- Bearing housing on which a rover's rear axle rocks ±8°.
- Datum: the pivot axis at the housing's rear face; x rearward, z up.
- Lower deck at z -22.1: M4 screws from below at (-32, ±12) and (-8, ±19).
- Middle deck at z 37.9: M3 screws from above at (-7, ±21).
- Shaft: carries two 6901 bearings (12 x 24 x 6 mm), outer faces 38 mm apart, the rear one flush with the datum face.
- Stop pin on the axle: 8 mm, 18.5 mm to the right of the axis, reaching 4 mm forward of the datum.
- Two 3 mm leads cross above the axis at z 29.
- Load: 124 N up, 54.7 mm behind the datum. With one wheel in the air, 19 N m against the stop.
- Dry floors; 600 a year.

The wheels' load hangs behind the housing, so the bearings work as a couple: 124 x 89.7 / 32 = 348 N on the rear one and 224 N on the front. Against the stop, the rear one takes about 1 kN more. Their seats must be in line, so the housing is milled from 6061-T6 bar, with a 21 mm bore between the seats as their shoulders.

The rear 20 mm is a block 50 mm wide that carries ears up to the middle deck, so both decks share the tipping moment. A gap 24 mm wide between the ears lets the leads through; its 7 mm corners suit the cutter. Farther forward only a 36 mm wide nose remains, with 6 mm of wall beside the bearing.

The stop is an arc slot, 8.4 mm wide and 5 mm deep, in the rear face. At full rock, 19 N m over 18.5 mm presses the pin with about 1 kN, or 32 MPa over 8 x 4 mm. The body is anodised with its seats masked.

The model, in CadQuery:

```python
"""Pendulum housing."""

from math import cos, degrees, radians, sin
import cadquery as cq

SIDES = (-1, 1)
LEAD_IN = 0.5
SEAT = 0.012
FLOAT = 0.1  # one seat of each pair is this much deeper, so that clamping the inner rings loads no balls
GROUND_CLEARANCE = 39.9
DECK_T = 2
LOWER_BAY = 60
FLOOR = GROUND_CLEARANCE + DECK_T
MID_Z = FLOOR + LOWER_BAY
EAR_SCREW = (257, 21)  # in the middle deck this pair is countersunk, and holds the pendulum housing
B6901 = (12, 24, 6, 15.8)
PIVOT_Z, ROCK = 64, 8
HOUSING_REAR, HOUSING_L, HOUSING_BLOCK, HOUSING_NOSE, BLOCK_W, BLOCK_TOP, HOUSING_WAIST = 264, 38, 20, 36, 50, 86, 21
HOUSING_SCREWS = [(x, s * y) for x, y in ((-32, 12), (-8, 19)) for s in SIDES]
LEAD_WAY, EAR_TAP, INSIDE_R = 24, 8, 7  # two ears reach the middle deck, so that both decks bear the axle's moment; the encoder leads pass between them
BLOCK_TAP = 9
STOP_R = 18.5
STOP_D = 8
STOP_SLOT = (8.4, 5)


def both(points):
    """The points and their mirror images about the centre line."""
    return [(x, s * y) for x, y in points for s in SIDES]


def about(origin, points):
    return [(origin[0] + x, origin[1] + y) for x, y in points]


EAR_TAPS = about((-HOUSING_REAR, 0), both([EAR_SCREW]))
STOP_SWEEP = ROCK - degrees((STOP_SLOT[0] - STOP_D) / 2 / STOP_R)


def housing_block():
    """The block with its two ears; the mill leaves its radius in the hollow corners."""
    half = [(BLOCK_W / 2, FLOOR), (BLOCK_W / 2, MID_Z), (LEAD_WAY / 2, MID_Z), (LEAD_WAY / 2, BLOCK_TOP)]
    corners = [(y, z - PIVOT_Z) for y, z in half]
    return (
        cq.Workplane("YZ")
        .polyline(corners + [(-y, z) for y, z in corners[::-1]])
        .close()
        .extrude(-HOUSING_BLOCK)
        .edges("|X").edges(">>Z[-2]").fillet(INSIDE_R)
        .edges("|X").edges("<Z or >Z").fillet(1)
    )


def housing_nose():
    r = HOUSING_NOSE / 2
    return (
        cq.Workplane("YZ")
        .moveTo(-r, FLOOR - PIVOT_Z)
        .lineTo(r, FLOOR - PIVOT_Z)
        .lineTo(r, 0)
        .threePointArc((0, r), (-r, 0))
        .close()
        .extrude(-HOUSING_L)
    )


def axle_room():
    """The waist and the two bearing seats with their lead-ins."""
    seat_r = (B6901[1] - SEAT) / 2
    front, rear = -B6901[2], -HOUSING_L + B6901[2] + FLOAT
    return (
        cq.Workplane("XY")
        .polyline([
            (0, 0),
            (0, seat_r + LEAD_IN),
            (-LEAD_IN, seat_r),
            (front, seat_r),
            (front, HOUSING_WAIST / 2),
            (rear, HOUSING_WAIST / 2),
            (rear, seat_r),
            (-HOUSING_L + LEAD_IN, seat_r),
            (-HOUSING_L, seat_r + LEAD_IN),
            (-HOUSING_L, 0),
        ])
        .close()
        .revolve(360, (0, 0, 0), (1, 0, 0))
    )


def stop_slot():
    a, r = radians(STOP_SWEEP), STOP_SLOT[0] / 2
    outer, inner = STOP_R + r, STOP_R - r
    tip = (STOP_R * cos(a) - r * sin(a), STOP_R * sin(a) + r * cos(a))
    return (
        cq.Workplane("YZ")
        .moveTo(outer * cos(a), -outer * sin(a))
        .threePointArc((outer, 0), (outer * cos(a), outer * sin(a)))
        .threePointArc(tip, (inner * cos(a), inner * sin(a)))
        .threePointArc((inner, 0), (inner * cos(a), -inner * sin(a)))
        .threePointArc((tip[0], -tip[1]), (outer * cos(a), -outer * sin(a)))
        .close()
        .extrude(-STOP_SLOT[1])
    )


block_taps = (
    cq.Workplane("XY", origin=(0, 0, FLOOR - PIVOT_Z))
    .pushPoints(HOUSING_SCREWS)
    .circle(4 / 2)  # M4
    .extrude(BLOCK_TAP)
)
ear_taps = (
    cq.Workplane("XY", origin=(0, 0, MID_Z - PIVOT_Z))
    .pushPoints(EAR_TAPS)
    .circle(3 / 2)  # M3
    .extrude(-EAR_TAP)
)

housing = (
    housing_block()
    .union(housing_nose())
    .cut(axle_room())
    .cut(stop_slot())
    .cut(block_taps)
    .cut(ear_taps)
)

result = housing
```
